A motor drive board loses 13 W in its power bridge. The heat must reach the robot's cast housing through the four lugs that carry the board.

From the board's centre:
- lugs: Ø12, at radius 52 on the diagonals, each with an M4 stud through it;
- bridge: on top of the board; vias bring its heat to a flat field of 23 × 48 mm on the underside, centred at x = 14. An insulating pad, 1.2 mm thick, goes under it and works squeezed to 1 mm;
- programming pins stick out below, and need a round-ended slot of 6 × 18 mm at x = −10.4;
- connector pins stick out below from 29 mm off centre, in the middle of the sides;
- metal may touch the board only round its four holes;
- the board may stand up to 8 mm above the lugs.

600 a year.

Heat has to travel from the middle to four corners while the connector pins at the sides stay clear. That gives a cross: a 52 mm square under the bridge with four 12 mm arms along the diagonals to the lugs.

It is laser cut from 5 mm 5052 sheet. A shallow 1 mm recess is milled out to radius 47, so the pad is squeezed to the right thickness and the plate touches the board only at the arm ends. A slot lets the programming pins through.

The bridge sits off centre, so the two arms near it carry more than the other two. Even if they took all the heat, each would carry 6.5 W along about 15 mm of a 12 × 4 mm section: 6.5 × 0.015 / (138 × 48 × 10⁻⁶) = 15 K. The pad, at 6 W/mK, adds about 2 K. The board's studs clamp the arms to the lugs, so no further screws are needed.

The part in OpenSCAD (millimetres):

```openscad
// Heat spreader. Between a board and its lugs. A bridge loses 13 W at 24 A; with 3 K/W through vias, pad, arms and lugs it stays 40 K over the casting

$fn = 96;
eps = 0.01;

CLEAR_4 = 4.5;
LUG_R = 52;
LUG_BOSS = 12;
// takes a bridge's heat to the lugs
SPREADER = 52;
SPREADER_T = 5;
SPREADER_ARM = 12;
SPREADER_GAP = 1;
// the board's programming header, and the room for its pins
HEADER_X = -10.4;
HEADER_WINDOW = [18, 6];

module lug_places() {
    for (angle = [45 : 90 : 315])
        rotate(angle) translate([LUG_R, 0]) children();
}

// a slot along x, length between the centres of its ends
module slot(length, width) {
    hull()
        for (x = [-length / 2, length / 2])
            translate([x, 0]) circle(d = width);
}

module spreader_outline() {
    difference() {
        // fillets where the arms leave the square
        offset(r = -3) offset(delta = 3)
            union() {
                square(SPREADER, center = true);
                for (angle = [45, -45])
                    rotate(angle) slot(2 * LUG_R, SPREADER_ARM);
            }
        lug_places() circle(d = CLEAR_4);
        translate([HEADER_X, 0])
            rotate(90) slot(HEADER_WINDOW[0] - HEADER_WINDOW[1], HEADER_WINDOW[1]);
    }
}

SPREADER_PADS = LUG_R - LUG_BOSS / 2 + 1;  // outside this radius the arms touch the board

difference() {
    linear_extrude(SPREADER_T) spreader_outline();
    translate([0, 0, SPREADER_T - SPREADER_GAP])
        cylinder(r = SPREADER_PADS, h = SPREADER_GAP + eps, $fn = 240);
}
```
